- Foot of a post that marks the mastering position of a robot's base axis, at -44°. It must return to the same place after removal.
- Datum: the base axis and the top of a machined pad; r outward, y sideways.
- The pad ends at r = 242 and is 64 mm wide. It has M10 threads at r = 205 and 229, y = 0, and two reamed 8 mm dowel holes at r = 217, y = ±19. Their pitch varies by 0.07 mm. These holes are blind; plain dowels are pressed in from above, through the foot, until they are flush with its top.
- The post, a steel plate 20 mm thick and 40 mm wide, is welded on top from r = 308 to 328.
- The foot leaves through a window at r = 263 in a thin drum, 64 mm wide, from 2 mm below the pad's top to 22 mm above it. It must touch neither the drum nor a box 4 mm below.
- Load: a gauge pin's few newtons, and knocks.
- 600 a year.

The post stands about 75 mm beyond its support, so the foot is a stiff flat bar: S355, 20 mm thick, 56 mm wide and 143 mm long. It passes the window with 4 mm on each side and 2 mm above and below. It runs 5 mm past the post, to leave room for the weld.

Two tight dowel holes would not go together reliably when the pitch varies by 0.07 mm. One is therefore reamed to 8 mm and fixes the place. The other is a slot, 8 × 9 mm, along the line of the dowels; its flanks only stop the foot from turning. It leaves 4.5 mm to the edge.

The mark lies 101 mm further out than the dowels, so 0.02 mm of play in the slot moves it by 0.02 × 101 / 38 = 0.05 mm, or 0.01° of the axis.

The dowels stand 20 mm in the foot and the window lets it rise only 2 mm, so they must be drawn before it can slide out. The plain dowels, flush and in blind holes, give no grip: with them, the foot can't be removed. The designer of the pad and its dowels is therefore asked to replace them, before the foot is made, with dowels of the same size, 8 × 36 mm, that have an M5 pulling thread in their upper end. The foot's holes are drawn for that size.

A laser cuts the outline. Dowel hole, slot and two 11 mm screw holes are machined in one set-up.

CAD program (CadQuery, mm):

```python
"""Gauge foot. The origin lies on the base axis, level with the pad's top; r runs along -x."""

import cadquery as cq

CLEAR = {3: 3.4, 4: 4.5, 5: 5.5, 6: 6.6, 8: 9, 10: 11, 12: 13.5, 20: 22}
POST_PLATE = 20
POST_FOOT = (190, 56)
POST_DOWEL = (8, 36)  # diameter and length; they need an M5 pulling thread, as the foot comes off only once they are drawn
A1_GAUGE_R = 318

POST_BOLTS, POST_DOWELS, POST_SLOT = [(-205, 0), (-229, 0)], [(-217, -19), (-217, 19)], 1  # the second dowel stands in a slot, so much longer than wide

x0, x1 = -A1_GAUGE_R - POST_PLATE / 2 - 5, -POST_FOOT[0]

result = (
    cq.Workplane("XY")
    .center((x0 + x1) / 2, 0)
    .rect(x1 - x0, POST_FOOT[1])
    .extrude(POST_PLATE)
    .edges("|Z")
    .fillet(4)
    .faces(">Z")
    .workplane(origin=(0, 0, 0))
    # Screw holes
    .pushPoints(POST_BOLTS)
    .hole(CLEAR[10])
    # Dowel hole
    .pushPoints(POST_DOWELS[:1])
    .hole(POST_DOWEL[0])
    # Dowel slot
    .pushPoints(POST_DOWELS[1:])
    .slot2D(POST_SLOT + POST_DOWEL[0], POST_DOWEL[0], 90)
    .cutThruAll()
)
```
